Design the block by which a cable gripper plugs into its mount.
- Datum: centre of the gripper case's underside, Z up.
- Case above: a 4 mm floor with four 4.5 mm holes for M4 screws at X = ±10.5, Y = ±9.5, and a central opening of 10.3 × 7.3 mm for location. Screws enter from above and reach 6 mm below the floor.
- Mount below: a pocket 30.3 mm (X) × 28.3 mm (Y) × 11.3 mm deep, corners R2, rear wall at Y = +14. Two M4 screws come through that wall at X = ±4, Z = −6, and reach 5.5 mm into the block.
- The case must rest on the mount's top, not on the pocket's floor.
- Load: 4.7 N m tipping the gripper toward −Y.
- The mount's screws are undone often. Indoors; 10 a year.

This block joins two sets of M4 screws at right angles, and one set is opened often. It is printed in PA12 with melted-in metal threads, since threads cut in nylon would wear.

At 30 × 28 × 11 mm it slides into the pocket and stays 0.3 mm off its floor. The corners are R4 against the pocket's R2, so they can't bind, and the lower edge has a 0.8 mm chamfer as a lead-in. A key of 10 × 7 × 2 mm locates the case before its screws go in.

The insert holes are 5 mm wide and 7.5 mm deep. Seen from above, vertical and horizontal holes pass each other with 1.5 mm of nylon between them. The outer walls beside the holes are 2 mm.

If the case tipped about the block's front edge, each rear case screw would take roughly 4,700/23.5/2 = 100 N. Resting on the mount's top further out, it loads them less.

The part in build123d (millimetres):

```python
"""Base block."""

from build123d import *

LEAD_IN = 0.4
BASE_SCREWS = [(x, y) for x in (-10.5, 10.5) for y in (-9.5, 9.5)]
KEY_L, KEY_W, KEY_H = 10, 7, 2  # locates the case on its block
BLOCK_L, BLOCK_W, BLOCK_H, BLOCK_R = 30, 28, 11, 4  # tenon under the case, for the mount's pocket
LOCK_X = 4
LOCK_Z = -6
INSERTS = {2: 4, 3: 5, 4: 6}  # thread: length
HIGH = (Align.CENTER, Align.CENTER, Align.MAX)
LOCK_SCREWS = [Pos(x, BLOCK_W / 2, LOCK_Z) * Rot(-90, 0, 0) for x in (-LOCK_X, LOCK_X)]


def insert_hole(thread):
    """Room for a heat-set insert and the screw's tip, down from z = 0."""
    with BuildPart() as hole:
        Cylinder((thread + 1) / 2, INSERTS[thread] + 1.5, align=HIGH)
    return hole.part


hole = insert_hole(4)
with BuildPart() as tenon:
    with BuildSketch():
        RectangleRounded(BLOCK_L, BLOCK_W, BLOCK_R)
    extrude(amount=-BLOCK_H)
    chamfer(tenon.edges().group_by(Axis.Z)[0], 2 * LEAD_IN)
    with BuildSketch():
        RectangleRounded(KEY_L, KEY_W, 1)
    extrude(amount=KEY_H)
    chamfer(tenon.edges().group_by(Axis.Z)[-1], LEAD_IN)
    with Locations(*BASE_SCREWS, *LOCK_SCREWS):
        add(hole, mode=Mode.SUBTRACT)

result = tenon.part
```
